A fixed plate is needed between a pump's valve block and its turning cylinder block, to connect each cylinder with suction and delivery in turn. Seen from the shaft's end, the cylinders turn clockwise at 1,800 rpm, with suction on the right and delivery, at up to 343 bar, on the left. From the shaft axis and the valve block's flat seat, a bearing rim of 52 mm stands out 7 mm, a 6 mm pin stands out 6 mm, 67 mm below the axis, and two 12 mm wide kidneys on a 104 mm circle have end centres 70 degrees above and below horizontal; the bronze cylinder face runs flat at 7 mm, with nine ports 12 mm wide and 25 degrees long, a sealing band from 86 to 122 mm diameter and pads out to 144 mm; 1,500 a year, for mineral oil at -20 to 95 °C.

A bronze face with pads out to 144 mm slides on the plate, so it is 148 mm across, turned from 31CrMoV9, milled, nitrided and lapped.

Suction has one long slot. Delivery has three, because 343 bar pushes the outer rim outward; two ribs of about 5 mm tie it to the inner part.

Between suction and delivery the lands are nearly 27 degrees long, and a cylinder port 25, so no port can span both slots directly. A notch 2 mm wide and 1 mm deep leads into delivery at the bottom and into suction at the top. The pressure in each cylinder then changes before its port opens wide. Each port meets the notch about 5 degrees before it has left the other slot, so some delivery oil leaks through to suction: about 5 litres a minute at 343 bar, for both notches together.

On the back only a ring from 88 to 120 mm touches the valve block. It is narrower than the sealing band in front, so oil pressure holds the plate down on its seat. The bearing's rim centres the plate, and the pin stops it turning.

The part in OpenSCAD (millimetres):

```openscad
// Right valve plate. z runs along the shaft axis: the valve block's seat is at z = 69,
// and the bronze face runs at z = 76. y points up, and x toward suction.

$fn = 180;

NEEDLE_D = 52;
PITCH_R = 52;
VALVE_X = 69;
CYLINDER_X = 76;
KIDNEY_WIDTH = 12;
BRIDGE_ARC = 20;
SUCTION_ARC = [BRIDGE_ARC - 90, 90 - BRIDGE_ARC];
DELIVERY_ARC = [90 + BRIDGE_ARC, 270 - BRIDGE_ARC];
VALVE_PIN_Z = -67;

BACK_BAND = KIDNEY_WIDTH + 4;
VALVE_BACK_X = VALVE_X + 0.5;
PIN_D = 6.3;
PIN_DEPTH = 8;
NOTCH_WIDTH = 2;
NOTCH_DEPTH = 1;
EDGE = 0.5;
eps = 0.1;

function arc_points(r, start, end, steps, centre = [0, 0]) =
    [for (i = [0:steps]) let (a = start + (end - start) * i / steps)
        centre + r * [cos(a), sin(a)]];

function inner_points(points) = [for (i = [1:len(points) - 2]) points[i]];

// A slot along the pistons' circle, with round ends
module kidney(arc, width) {
    first = arc[0];
    last = arc[1];
    steps = ceil((last - first) / 2);
    polygon(concat(
        arc_points(PITCH_R + width / 2, first, last, steps),
        inner_points(arc_points(width / 2, last, last + 180, 48, PITCH_R * [cos(last), sin(last)])),
        arc_points(PITCH_R - width / 2, last, first, steps),
        inner_points(arc_points(width / 2, first + 180, first + 360, 48, PITCH_R * [cos(first), sin(first)]))
    ));
}

module kidneys(floor_z, arcs, width) {
    for (arc = arcs)
        translate([0, 0, floor_z])
            linear_extrude(CYLINDER_X - floor_z + eps)
                kidney(arc, width);
}

module valve_plate() {
    outer_r = 148 / 2;
    bore_r = (NEEDLE_D + 0.2) / 2;
    rotate_extrude()
        polygon([
            [PITCH_R + BACK_BAND / 2, VALVE_X],
            [PITCH_R + BACK_BAND / 2, VALVE_BACK_X],
            [outer_r - EDGE, VALVE_BACK_X],
            [outer_r, VALVE_BACK_X + EDGE],
            [outer_r, CYLINDER_X - EDGE],
            [outer_r - EDGE, CYLINDER_X],
            [bore_r, CYLINDER_X],
            [bore_r, VALVE_BACK_X],
            [PITCH_R - BACK_BAND / 2, VALVE_BACK_X],
            [PITCH_R - BACK_BAND / 2, VALVE_X]
        ]);
}

// One suction and three delivery slots, and a notch that leads into each side.
module valve_cuts() {
    start = DELIVERY_ARC[0];
    end = DELIVERY_ARC[1];

    // pin hole
    translate([0, VALVE_PIN_Z, CYLINDER_X - PIN_DEPTH])
        cylinder(d = PIN_D, h = PIN_DEPTH + eps);

    // ports
    kidneys(VALVE_X - 0.5,
            [SUCTION_ARC, [start, start + 34], [163, 197], [end - 34, end]],
            KIDNEY_WIDTH);

    // notches
    kidneys(CYLINDER_X - NOTCH_DEPTH,
            [[end - 180, end - 168], [end, end + 12]],
            NOTCH_WIDTH);
}

difference() {
    valve_plate();
    valve_cuts();
}
```
